In a busbar tee, each phase needs a conductor that rises from the through-going bar to feed a riser. This one serves either of the two middle phases. Heights are from the run's centre line, offsets from the housing's centre plane.
- It starts on the upper edge of a copper bar, 80 x 4.5 mm, at 40 mm height and 3 mm off the plane, and passes the full 1,000 A through that joint.
- The bars beside it are 1.5 mm away, face to face, and film fills that gap. The joint may not add thickness.
- Clamp walls hold it up to 170 mm, a spacer block from 243 to 267 mm, there 12 mm off the plane.
- The top is flat, 80 x 4.5 mm, with its tip at 380 mm. One slotted bar laps on one of its faces, clamped by a bolt in a tube that needs a 25 mm hole at 352 mm.
- Rise at most 70 K in a 35 °C room.
- Presses up to 100 tonnes; 1,000 bars a year.

The joint at the foot shapes this bar. A bolted lap would add 4.5 mm where the next bar is only 1.5 mm away, so the foot stands edge to edge on the run's bar and is butt-welded. Both its faces have a 1.5 mm bevel, which leaves a 1.5 mm land in the middle. TIG from both sides fuses that land and fills the bevels, and the weld is dressed flush, so the full 360 mm² carries the current.

I use copper ETP, like the bar it is welded to. At about 60 micro-ohms a metre warm, 340 mm loses 1,000² x 0.00006 x 0.34 = 20 W.

The bar is sawn from 80 x 4.5 flat and pressed. It steps out 9 mm between 180 and 220 mm height, after the clamp walls and before the spacer block. The press also pierces the 25 mm hole, bevels the tip as a lead-in and coins 2 mm dimples in both contact faces: 316 x 3.14 mm² x an assumed 800 MPa is about 80 tonnes. It is tinned after welding.

The part in build123d (millimetres):

```python
"""Inner branch bar, drawn lying down: x is the height above the run's centre line,
y the offset from the housing's centre plane, and z runs across the bar's width."""

from functools import cache
from build123d import *

SIDES = (-1, 1)
BRANCH_ARM = 380
OVERHANG = 28  # of the bars beyond the side plates
BAR_WIDTH = 80
BAR_THICK = 4.5  # 2.8 A/mm2
BAR_EDGE = 0.8
CONTACT_PITCH = 24
CONTACT_LENGTH = 80
JOINT_HOLE = 25  # for an M16 bolt in its insulating tube
HOLE_BACK = OVERHANG  # from the tip: the bolt stands where the side plates butt
HOLE_BEVEL = 0.5
TIP_BEVEL = 0.8  # leads the bar into the joint
DIMPLES = 19  # each way
DIMPLE_PITCH = 4
DIMPLE_D = 2
DIMPLE_DEPTH = 0.5  # coined
OFFSET_FROM = 200  # back from the tip, where the bars leave the stack
OFFSET_TO = 160  # and where they have spread
OFFSET_RADIUS = 8
WELD_BEVEL = 1.5  # on both faces of the branch bar's foot; the weld fills it and is dressed flush
INNER = 0.5
WRAP = 0.5  # two layers of polyester film in the stack, shrink sleeve over the offsets
PATCH = 0.5
STACK_PITCH = BAR_THICK + 2 * WRAP + PATCH
ON_FLOOR = (Align.CENTER, Align.CENTER, Align.MIN)


def dimple_places():
    """On a contact face, from the bar's tip."""
    grid = [(k - DIMPLES // 2) * DIMPLE_PITCH for k in range(DIMPLES)]
    places = [Vector(x - CONTACT_LENGTH / 2, z) for x in grid for z in grid]
    return [(p.X, p.Y) for p in places if (p - Vector(-HOLE_BACK, 0)).length > JOINT_HOLE / 2 + DIMPLE_D]


def end_bevels(x, y, size):
    """What 45 degree bevels take off both faces of a bar that ends at x, y."""
    with BuildSketch(mode=Mode.PRIVATE) as waste:
        with Locations(*[(x, y + way * BAR_THICK / 2) for way in SIDES]):
            RegularPolygon(size, 4)
    return waste.sketch


@cache
def contact_end():
    """The bare end of a bar, tip at x = 0: a lead-in, the joint bolt's hole, and dimples in both faces."""
    with BuildPart(mode=Mode.PRIVATE) as end:
        extrude(Plane.YZ * bar_section(), -CONTACT_LENGTH)
        extrude(end_bevels(0, 0, TIP_BEVEL), BAR_WIDTH, both=True, mode=Mode.SUBTRACT)
        with Locations(Plane.XZ):
            with Locations((-HOLE_BACK, 0)):
                Hole(JOINT_HOLE / 2)
        chamfer(end.edges(Select.LAST).filter_by(GeomType.CIRCLE), HOLE_BEVEL)
        with Locations(*[Plane((0, way * BAR_THICK / 2, 0), (1, 0, 0), (0, -way, 0)) for way in SIDES]):
            with Locations(*dimple_places()):
                Cone(DIMPLE_D / 2, 0, DIMPLE_DEPTH, align=ON_FLOOR, mode=Mode.SUBTRACT)
    return end.part


def arm_corners(arm, place):
    """A bar's middle line from the stack to its contact end."""
    return [(arm - OFFSET_FROM, place * STACK_PITCH), (arm - OFFSET_TO, place * CONTACT_PITCH),
            (arm - CONTACT_LENGTH, place * CONTACT_PITCH)]


def bar_section(film=0):
    """The bar's section with so much film round it."""
    with BuildSketch(mode=Mode.PRIVATE) as section:
        RectangleRounded(BAR_THICK + 2 * film, BAR_WIDTH + 2 * film, BAR_EDGE + film)
    return section.sketch


def offset_run(corners, section):
    """A section carried along a bar's middle line."""
    with BuildPart(mode=Mode.PRIVATE) as run:
        with BuildLine() as middle:
            FilletPolyline(*corners, radius=OFFSET_RADIUS)
        sweep(Plane(corners[0], (0, 1, 0), (1, 0, 0)) * section, middle.wire())
    return run.part


place = INNER

foot = (BAR_WIDTH / 2, place * STACK_PITCH)
with BuildPart() as bar:
    add(offset_run([foot, *arm_corners(BRANCH_ARM, place)], bar_section()))
    extrude(end_bevels(*foot, WELD_BEVEL), BAR_WIDTH, both=True, mode=Mode.SUBTRACT)
    with Locations((BRANCH_ARM, place * CONTACT_PITCH)):
        add(contact_end())

result = bar.part
```
